Inside the foot of a soft-skinned dome we need a ring that carries the dome's hard shell and clamps the skin's lip. Datum: axis, table z 0, mm.

Shell: its rim stands at z 43 and clears radius 80.3 inside; 2.5 x 8 tapping screws come from below at radius 83.5, at 0°, 120° and 240°; a notch 4.2 wide and 2.2 high at 90° sets its angle. Lip: 2.8 thick, top at z 33.3, from radius 65 outward, then rolling up, with a radius of 9.7 inside, into a wall of inner radius 87.2. Chassis: meets you at z 28.3, radius 60, six such screws every 60° from 30°, each in a collar 5.7 wide inside and 1.5 high, with a 3.4 locating hole at 15°.

When the chassis drops out, an 80 mm board with leads out to radius 45 passes through you.

The lip pushes up with 280 N at radius 70 for years. Slaps on the crown send 200 N down through the rim. Light should pass. 3,000 a year.

Years of steady load make creep the question. Translucent white polycarbonate, injection moulded, bears about 14 MPa for good and lets light through.

A 2 mm plate on the lip, from radius 55, leaves 10 mm for the leads to pass. It steps up to a ledge at z 41 to 43 for the shell's rim, with a spigot of radius 80.2 inside it and a key for the notch.

Six bosses reach down to z 28.3 as hard stops, so the screws can't overpress the lip. Each takes 280 / 6 = 47 N, 10 mm outside it. Beside each stand two gussets, 9 mm high and 1.6 mm thick at the foot: 40 mm³ after draft, so 12 MPa. A slap gives 33 N x 24 mm / 40 = 20 MPa, briefly and the other way. A rib round the opening ties the gussets together, and the bosses flare into the plate with a 2 mm radius.

A 3 mm peg sets the angle to the chassis.

The model, in CadQuery:

```python
"""Clamp ring."""

import math
import cadquery as cq

LOBES = 6
STEP = 360 // LOBES
TAPE_ANGLES = [k * STEP for k in range(LOBES)]  # every other one has a screw into the shell
PANEL_ANGLES = [a + STEP // 2 for a in TAPE_ANGLES]  # the chassis's screws, midway between those
SKIN = 2.8
LIP_Z = 30.5
WALL = 2
DRAFT = 1
ROOT = 0.5
PILOT_D, CLEAR_D, BOSS_D, LEAD_IN = 2.1, 2.9, 5.5, 0.4
GUSSET_T, GUSSET_PITCH, GUSSET_DRAFT = 1.6, 9, 0.6  # a pair beside each screw of the clamp ring
FLANGE_Z = 26.3
FLANGE_TOP = FLANGE_Z + WALL
HOOP_ROOT = 0.7
RING_Z, RING_R = LIP_Z + SKIN, 55
RING_TOP = RING_Z + WALL
RING_SCREW_R = 60
RING_GUSSET_H = 9
RING_HOOP_T, RING_BOSS_ROOT = 1.6, 2  # against the lip's lasting push, a rib round the opening ties the gussets, and the bosses flare into the plate
RING_PEG_D, RING_PEG_ANGLE = 3, 15  # clocks the dome on the chassis
SPIGOT_R, SPIGOT_H = 80.2, 2
LEDGE_Z, LEDGE_R, LEDGE_ROUND = 41, 86.8, 0.8  # its edge and gate scar lie behind the carrier's rim, clear of the skin
KEY_W, KEY_H, KEY_ANGLE = 4, 2, 90  # clocks the carrier
CARRIER_Z = LEDGE_Z + WALL
CARRIER_SCREW_R = 83.5
CARRIER_SCREW_ANGLES = TAPE_ANGLES[::2]


def polar(r, angle, z=0):
    a = math.radians(angle)
    return cq.Vector(r * math.cos(a), r * math.sin(a), z)


def tan(angle):
    return math.tan(math.radians(angle))


def turned(*points):
    """A closed (r, z) profile revolved about Z."""
    return cq.Workplane("XZ").polyline(points).close().revolve(360, (0, 0, 0), (0, 1, 0))


def drafted(d, height):
    """A round boss or core that narrows away from z = 0, upward or downward."""
    return turned((0, 0), (d / 2, 0), (d / 2 - abs(height) * tan(DRAFT), height), (0, height))


def bore(d, depth):
    """A cored hole with its lead-in at z = 0, running upward or downward."""
    lead, end = math.copysign(LEAD_IN, depth), d / 2 - abs(depth) * tan(DRAFT / 2) * 1.1
    return turned((0, 0), (d / 2 + LEAD_IN, 0), (d / 2, lead), (end, depth), (0, depth))


def gusset(z, inner, outer, height):
    """A drafted rib along X that stands on z; its foot reaches into the plate."""
    foot = 0.1
    low, high = GUSSET_T / 2, GUSSET_T / 2 - (height + foot) * tan(GUSSET_DRAFT)
    return (
        cq.Workplane("YZ", origin=(inner, 0, 0))
        .polyline([(-low, z - foot), (low, z - foot), (high, z + height), (-high, z + height)])
        .close()
        .extrude(outer - inner)
    )


def ring_of(r, angles, z):
    return [polar(r, a, z) for a in angles]


def round_root(body, d, radius):
    """Fillet the circles of diameter d where bosses meet the plate."""
    return body.edges("%CIRCLE").filter(lambda e: abs(e.radius() - d / 2) < 1e-3).fillet(radius)


rim_top, hoop_top, lean = CARRIER_Z + SPIGOT_H, RING_TOP + RING_GUSSET_H, RING_GUSSET_H * tan(GUSSET_DRAFT)
hoop = [(RING_R + RING_HOOP_T, RING_TOP), (RING_R + RING_HOOP_T - lean, hoop_top), (RING_R + lean, hoop_top), (RING_R, RING_TOP)]
plate = [(SPIGOT_R - WALL - 0.4, RING_TOP), *hoop, (RING_R, RING_Z), (SPIGOT_R - 0.5, RING_Z)]
ledge = [(SPIGOT_R - 0.2, LEDGE_Z), (LEDGE_R, LEDGE_Z), (LEDGE_R, CARRIER_Z), (SPIGOT_R, CARRIER_Z)]
spigot = [(SPIGOT_R - 0.05, rim_top - 0.6), (SPIGOT_R - 0.6, rim_top), (SPIGOT_R - WALL, rim_top)]

section = cq.Sketch().polygon([*plate, *ledge, *spigot, plate[0]])
for (r, z), radius in [
    (plate[-1], WALL),
    (plate[0], WALL / 2),
    (ledge[0], LEDGE_ROUND),
    (ledge[1], LEDGE_ROUND),
    (hoop[0], HOOP_ROOT),
]:
    section = section.reset().vertices(cq.selectors.NearestToPointSelector((r, z, 0))).fillet(radius)
section.reset()
ring = cq.Workplane("XZ").placeSketch(section).revolve(360, (0, 0, 0), (0, 1, 0))

# a pair of ribs beside each screw of the clamp ring
rib = gusset(RING_TOP, RING_R + 1, SPIGOT_R - 1.6, RING_GUSSET_H)
for angle in PANEL_ANGLES:
    for across in (-GUSSET_PITCH / 2, GUSSET_PITCH / 2):
        ring = ring.union(rib.translate((0, across, 0)).rotate((0, 0, 0), (0, 0, 1), angle))
# the ribs' flanks are the only upright planes so far
ring = (
    ring.faces("%PLANE")
    .filter(lambda f: abs(f.normalAt().z) < 0.5)
    .edges()
    .filter(lambda e: e.Center().z < hoop_top - ROOT)
    .fillet(ROOT)
)

key = (
    cq.Workplane("XY")
    .box(LEDGE_R - SPIGOT_R + 0.6, KEY_W, KEY_H, centered=(True, True, False))
    .translate(((SPIGOT_R + LEDGE_R) / 2 - 0.6, 0, CARRIER_Z))
    .rotate((0, 0, 0), (0, 0, 1), KEY_ANGLE)
)
ring = ring.union(key)

for at in ring_of(CARRIER_SCREW_R, CARRIER_SCREW_ANGLES, LEDGE_Z):
    ring = ring.cut(cq.Workplane("XY").circle(CLEAR_D / 2).extrude(WALL).translate(at))

for at in ring_of(RING_SCREW_R, PANEL_ANGLES, RING_Z):  # hard stops for the chassis
    ring = ring.union(drafted(BOSS_D, FLANGE_TOP - RING_Z).translate(at))
ring = round_root(ring, BOSS_D, RING_BOSS_ROOT)

ring = ring.union(drafted(RING_PEG_D, FLANGE_Z - RING_Z).translate(polar(RING_SCREW_R, RING_PEG_ANGLE, RING_Z)))
ring = round_root(ring, RING_PEG_D, ROOT)

for at in ring_of(RING_SCREW_R, PANEL_ANGLES, FLANGE_TOP):
    ring = ring.cut(bore(PILOT_D, RING_TOP - FLANGE_TOP).translate(at))

result = ring
```
